- Front half of a robot's head shell, round a touch screen. White, seen from close up.
- Datum: the screen's middle on the glass front; y back, z up.
- Glass and panel: together 271 x 210 x 2.1 mm, flush at y = 0, corner radii 55 below and 48 above.
- Display: 229 x 149, from y = 3. Camera barrel: 10 mm, at z = 88.
- Metal frame: front face at y = 18, tapping screws of 3.5 mm from behind at x = ±124, z = -30 and 62.
- Rear shell: meets it at y = 76, where the head is 330 wide, 149 up and 143 down.
- Neck: needs a 57 mm wide opening below, from y = 56 back.
- Crown: flat, rising 12° to the rear, middle at y = 50.3, z = 143.1. It takes a 19.8 mm plug and five sound ports 35 mm from it. The microphone board below has flats 72 apart.
- Loads: 100 N on the crown, 10 N on the glass.
- 1,000 a year.

A large curved white cover at 1,000 a year suits ABS in an aluminium mould. The shell is 3 mm thick and swells all the way from face to seam, so it draws off straight along y. The crown's flat rises toward the seam too and needs no slide.

The glass and panel lie in a rebate with 0.2 mm round the panel, on a ledge 2.3 mm thick. The ledge is open 231 x 151 mm for the display and 12 mm for the camera.

Four 7 mm bosses reach back to the frame. Their 2.8 mm pilots are cored right to the ledge that they stand on, which limits sink marks under the panel. At the seam a tongue, 1.2 mm thick and 3 mm long, lines up the rear shell.

The crown's 20 mm hole and five 1.5 mm sound holes lie across the draw, so they are drilled after moulding. Two thin ribs beside the microphone board's flats keep it from turning.

CAD program (CadQuery, mm):

```python
"""Head front."""

import math
import cadquery as cq

WALL = 3  # of the large shells
DRAFT = 1
SIDES = (1, -1)
PILOT = {2.9: 2.3, 3.5: 2.8, 4.2: 3.4}  # holes for tapping screws
LIP_H = 3  # the tongue on the seams
FACE_AT, FACE_RAKE = (0, -69, 697), 12
HEAD_FACE = (139, 108, 108, 4.8, 4.8)  # half width, top, bottom, fullness above and below
HEAD_WIDEST = (165, 149, 143, 4.4, 2.9)
HEAD_SEAM = 76
CROWN_Y = 10
CROWN_Z = 826.5
CROWN_HOLE = 20
MIC_R, MIC_N, MIC_HOLE = 35, 6, 1.5  # sound holes round the crown insert
MIC_FLATS = 72
FACE_W, FACE_H, FACE_BOW, FACE_CORNERS = 271, 210, (900, 1100), (55, 48)  # the lower corners are the rounder
GLASS_T = 1.1
PANEL_T = 1
FACE_T = GLASS_T + PANEL_T
LCD = (229, 149)
CAMERA_Z = 88
NECK_SLOT = (57, 56, 151)  # width, front, back: with the head tilted fully up or down, a finger's 12 stay between the neck and the slot's front and back edges
FRAME_Y = 18
FRONT_SCREWS = [(s * 124, z) for s in SIDES for z in (-30, 62)]
HEAD = cq.Location(cq.Vector(*FACE_AT), cq.Vector(1, 0, 0), -FACE_RAKE)
CROWN = HEAD.inverse * cq.Location(cq.Vector(0, CROWN_Y, CROWN_Z))


def tan(degrees):
    return math.tan(math.radians(degrees))


def polar(r, degrees):
    return r * math.cos(math.radians(degrees)), r * math.sin(math.radians(degrees))


def ring(r, count, start=0):
    return [polar(r, start + 360 * k / count) for k in range(count)]


def boss(at, d, pilot, length):
    """A screw boss, cored all the way to the wall that it stands on: its free end is at the place."""
    slope = length * tan(DRAFT / 2)
    return (
        cq.Workplane("XY")
        .polyline([(pilot / 2, 0), (d / 2, 0), (d / 2 + slope, -length), (pilot / 2 - slope, -length)])
        .close()
        .revolve(360, (0, 0, 0), (0, 1, 0))
        .translate(at)
    )


def fin(at, length, width, height):
    """A drafted rib of the given rectangle: its free end is at the place, and it thickens towards the front."""
    slope = length * tan(DRAFT / 2)
    return (
        cq.Workplane("XZ", origin=at)
        .rect(width, height)
        .workplane(offset=length)
        .rect(width + 2 * slope, height + 2 * slope)
        .loft(ruled=True)
    )


def oval(sizes, inset=0, count=36):
    """Points at even steps round half of a head section, from its bottom to its top."""
    half, top, bottom = (v - inset for v in sizes[:3])
    points = []
    for high, power, turns in ((-bottom, sizes[4], range(400, -1, -1)), (top, sizes[3], range(401))):
        fine = []
        for k in turns:
            c, s = polar(1, 90 * k / 400)
            fine.append(cq.Vector(half * abs(c) ** (2 / power) * (k < 400), high * s ** (2 / power), 0))
        run = [0]
        for a, b in zip(fine, fine[1:]):
            run.append(run[-1] + (b - a).Length)
        i = 0
        for k in range(count // 2):
            length = run[-1] * k / (count // 2)
            while run[i + 1] <= length:
                i += 1
            points.append(fine[i] + (fine[i + 1] - fine[i]) * ((length - run[i]) / (run[i + 1] - run[i])))
    return [*points, cq.Vector(0, top, 0)]


def head_loop(half, y):
    points = [cq.Vector(p.x, y, p.y) for p in half] + [cq.Vector(-p.x, y, p.y) for p in half[-2:0:-1]]
    edge = cq.Edge.makeSpline(points, periodic=True, parameters=list(range(len(points) + 1)))
    return cq.Wire.assembleEdges([edge])


def head_skin(inset=0, steps=14):
    """The front half of the head: it swells from its flat end to the seam, where it keeps its draft."""
    y0 = inset
    pairs, loops = list(zip(oval(HEAD_FACE, 0.2 * inset), oval(HEAD_WIDEST, inset))), []
    for t in (k / steps for k in range(steps + 1)):
        cos, sin = polar(1, 90 * t)
        half = []
        for a, b in pairs:
            fullness = 0.88 - 0.33 * (b.x / HEAD_WIDEST[0]) ** 2 - 0.35 * (min(b.y, 0) / HEAD_WIDEST[2]) ** 2
            lean = tan(DRAFT) * abs(HEAD_SEAM - y0) * math.pi / 2 / (b - a).Length
            half.append(a + (b - a) * ((1 - lean) * sin ** fullness + lean * t))
        loops.append(head_loop(half, y0 + (HEAD_SEAM - y0) * (0.96 * (1 - cos) + 0.04 * t)))
    above_crown = (
        cq.Workplane(cq.Plane(CROWN))
        .workplane(offset=-inset)
        .box(500, 500, 100, centered=(True, True, False))
    )
    return cq.Workplane(obj=cq.Solid.makeLoft(loops)).cut(above_crown)


def face_outline(grow=0):
    w, h = FACE_W / 2 + grow, FACE_H / 2 + grow
    face = cq.Sketch().rect(2 * FACE_W, 2 * FACE_H)
    for s in SIDES:
        for x, y, r in ((s * (w - FACE_BOW[0]), 0, FACE_BOW[0]), (0, s * (h - FACE_BOW[1]), FACE_BOW[1])):
            place = cq.Location(cq.Vector(x, y, 0), cq.Vector(0, 0, 1), 45)
            face = face.push([place]).circle(r, mode="i").reset()
    for end, r in zip(("<Y", ">Y"), FACE_CORNERS):
        face = face.vertices(end).fillet(r + grow).reset()
    return face


def neck_slot():
    width, front, back = NECK_SLOT
    right = [(width / 2, front), (width / 2 + 1, HEAD_SEAM), (width / 2, back)]
    return (
        cq.Workplane("XY", origin=(0, 0, -HEAD_WIDEST[2] - 6))
        .polyline([*right, *[(-x, y) for x, y in right[::-1]]])
        .close()
        .extrude(58)
    )


MICROPHONES = ring(MIC_R, MIC_N, 90)  # the first lies behind the seam

# ribs that keep the microphone board from turning
right_rib, left_rib = [
    fin((s * (MIC_FLATS / 2 + 1.1), HEAD_SEAM - 8, CROWN.toTuple()[0][2] - 2), HEAD_SEAM - 8, 1.2, 28)
    for s in SIDES
]
shell = right_rib.union(left_rib).intersect(head_skin(WALL - 0.5))
shell = shell.union(head_skin().cut(head_skin(WALL)))

face_plane = cq.Workplane("XZ", origin=(0, FACE_T, 0))
shell = shell.union(face_plane.placeSketch(face_outline(1.5)).extrude(-2.3))  # ledge under the face panel
shell = shell.cut(face_plane.placeSketch(face_outline(0.2)).extrude(5))

lip = cq.Solid.extrudeLinear(
    head_loop(oval(HEAD_WIDEST, 1.65), HEAD_SEAM),
    [head_loop(oval(HEAD_WIDEST, 2.85), HEAD_SEAM)],
    cq.Vector(0, LIP_H, 0),
)
shell = shell.union(cq.Workplane(obj=lip))

for x, z in FRONT_SCREWS:
    shell = shell.union(boss((x, FRAME_Y, z), 7, PILOT[3.5], FRAME_Y - WALL))

shell = shell.cut(cq.Workplane("XZ").rect(LCD[0] + 2, LCD[1] + 2).extrude(-6).edges("|Y").fillet(2))
shell = shell.cut(cq.Workplane("XZ").center(0, CAMERA_Z).circle(6).extrude(-6))
shell = shell.cut(neck_slot())

crown = cq.Workplane(cq.Plane(CROWN))
shell = shell.cut(crown.pushPoints(MICROPHONES[1:]).circle(MIC_HOLE / 2).extrude(-8))
shell = shell.cut(crown.circle(CROWN_HOLE / 2).extrude(-8))

result = shell
```
